High on a press's right leg, a sheave carries the 3 mm rope that lifts the bed. The rope goes slack each time the bed is pinned, and must not leave its groove. Please design a guard that prevents this, keeps fingers out and also holds the sheave in place along its axle.

From the sheave's centre, y points back and z up. The sheave is 64 mm across, with a hub 16 mm long, on a fixed 20 mm axle along y. The rope hangs from both sides, at x ±30. The front leg's inner face is at y -65. A stop ring on the axle has its face at y 11.35.

Keep within x ±40, the leg's width. A 10 mm drift hangs down to z 16.8 at x 26, y -28, and other tools hang to z 59.8. A bed pin's top passes at z -57. The guard carries no rope load. It will live in damp, unheated workshops, and we need 1,500 a year.

The rope can only jump out if it finds a gap wider than itself. I put a round-topped hood over the sheave with an inside radius of 33 mm. That leaves 1 mm at the rim, too little for a 3 mm rope. The hood also stands 1 mm off each end of the hub, and reaches 35 mm below the axle, so the sheave is covered from above and all round while the ropes hang out of its bottom.

Left open, that bottom doesn't keep fingers out: it is 19 mm wide, and the turning sheave is only 3 mm inside, so a fingertip can be drawn in between rope and sheave. A 2 mm floor has to close it. The sheave goes in through the same mouth, so the floor can't be moulded on: it is a piece of its own, which I ask its designer to make 70 mm long and 22 mm wide. The program below draws the guard alone, with the windows that hold the floor. The guard mustn't go into use without it.

The floor lies under the hood's edge, so it can't be pushed up into the sheave, and is still 20 mm above the bed pin. Two hooks, 10 mm wide, snap into the windows in the hood's front and rear walls, where a screwdriver can free them. Their arms are 1.5 mm thick and measure 18 mm across their outer faces. From these the hooks stand out by 1.4 mm, 13 mm above the floor, and so catch the walls by 1 mm. They bend by 1 mm on the way in, which strains the ABS by about 1.4%; it can take 2%.

Each rope needs a notch 6 mm wide, from 27 mm off the floor's middle out to its end, so that the floor can be tilted in with the ropes in place. Behind a slot of that width ISO 13857 asks for 10 mm to the danger, and the sheave's rim is more than 13 mm away.

The stop ring holds the hood from behind. In front, a wing 56 mm wide runs over the axle to 0.5 mm from the leg, so no second ring is needed. It is 1.4 mm thick and passes nearly 4 mm under the hanging drift. The 19.9 mm holes grip the 20 mm axle and keep the hood upright.

Guard and floor are injection moulded in ABS with 2 mm walls, which damp doesn't harm. The floor's edge is cut away under its hooks, so it needs no slide. In the guard, one slide forms the rear hole and window, and another the front ones and the wing's underside. That face rises 1.3 mm toward the front, so that the slide draws free.

CAD program (FreeCAD, mm):

```python
"""Sheave guard. Its wing lies over the axle and spaces it, and the sheave in it, off the front leg; a clip holds it behind."""

import math
import FreeCAD as App
import Part
from FreeCAD import Vector

PY = Vector(0, 1, 0)
DRAFT = math.tan(math.radians(1))
PLATE_PLAY = 0.5  # where one plate passes another
LEG_GAP = 130
LEG_IN = LEG_GAP / 2
SHEAVE_D = 64
AXLE_D = 20
SHEAVE_HUB = 16
GUARD_R, GUARD_HALF, GUARD_DROP, GUARD_HOLE = SHEAVE_D / 2 + 3, SHEAVE_HUB / 2 + 3, 35, AXLE_D - 0.1
WING_Z, WING_W, WING_T, WING_RISE = AXLE_D / 2 + 1, 56, 1.4, 1.3
HOOD_WALL = 2
HOOD_EDGE_R = 3.2
WINDOW_W, WINDOW_Z0, WINDOW_Z1 = 11, -22.2, -19  # for the floor's hooks


def prism(outline, x):
    """A polygon of (y, z) corners, extruded from -x to x."""
    points = [Vector(-x, y, z) for y, z in outline]
    return Part.Face(Part.makePolygon(points + points[:1])).extrude(Vector(2 * x, 0, 0))


def hood(r, half, drop, wall):
    """A round-topped block about y that widens downward by the mould's draft, or, less a wall, the room in it."""
    r, half = r - wall, half - wall
    y = -2 * half
    end_x, end_z = r * math.cos(math.radians(1)), r * math.sin(math.radians(1))
    flare = end_x + DRAFT * (drop + end_z)
    right, left = Vector(end_x, y, end_z), Vector(-end_x, y, end_z)
    crown = Part.Arc(right, Vector(0, y, r), left).toShape()
    sides = Part.makePolygon([left, Vector(-flare, y, -drop), Vector(flare, y, -drop), right])
    block = Part.Face(Part.Wire([crown] + sides.Edges)).extrude(Vector(0, 4 * half, 0))

    low, high = half + DRAFT * drop, half - DRAFT * 2 * r
    block = block.common(prism([(-low, -drop), (low, -drop), (high, 2 * r), (-high, 2 * r)], 2 * r))
    edges = [e for e in block.Edges if abs(e.CenterOfMass.y) > half / 2 and e.CenterOfMass.z > 1 - drop]
    return block.makeFillet(HOOD_EDGE_R - wall, edges)


def guard_hood(wall):
    return hood(GUARD_R, GUARD_HALF, GUARD_DROP, wall)


reach = LEG_IN - PLATE_PLAY
wing = prism(
    [(0, WING_Z), (0, WING_Z + WING_T), (-reach, WING_Z + WING_RISE + WING_T), (-reach, WING_Z + WING_RISE)],
    WING_W / 2,
)
guard = guard_hood(0).fuse(wing).removeSplitter()

# the inside corners above and below the wing's root
root = [e for e in guard.Edges if abs(e.Length - WING_W) < 0.001 and e.CenterOfMass.y > -reach / 2]
guard = guard.makeFillet(HOOD_WALL / 2, root)

guard = guard.cut(guard_hood(HOOD_WALL))
guard = guard.cut(Part.makeCylinder(GUARD_HOLE / 2, 2 * GUARD_R, Vector(0, -GUARD_R, 0), PY))

# windows in the front and rear walls hold the floor that keeps fingers out, a piece of its own
windows = [(-GUARD_R, WINDOW_Z0), (GUARD_R, WINDOW_Z0), (GUARD_R, WINDOW_Z1), (-GUARD_R, WINDOW_Z1)]
guard = guard.cut(prism(windows, WINDOW_W / 2))

result = guard.removeSplitter()
Part.show(result)
```
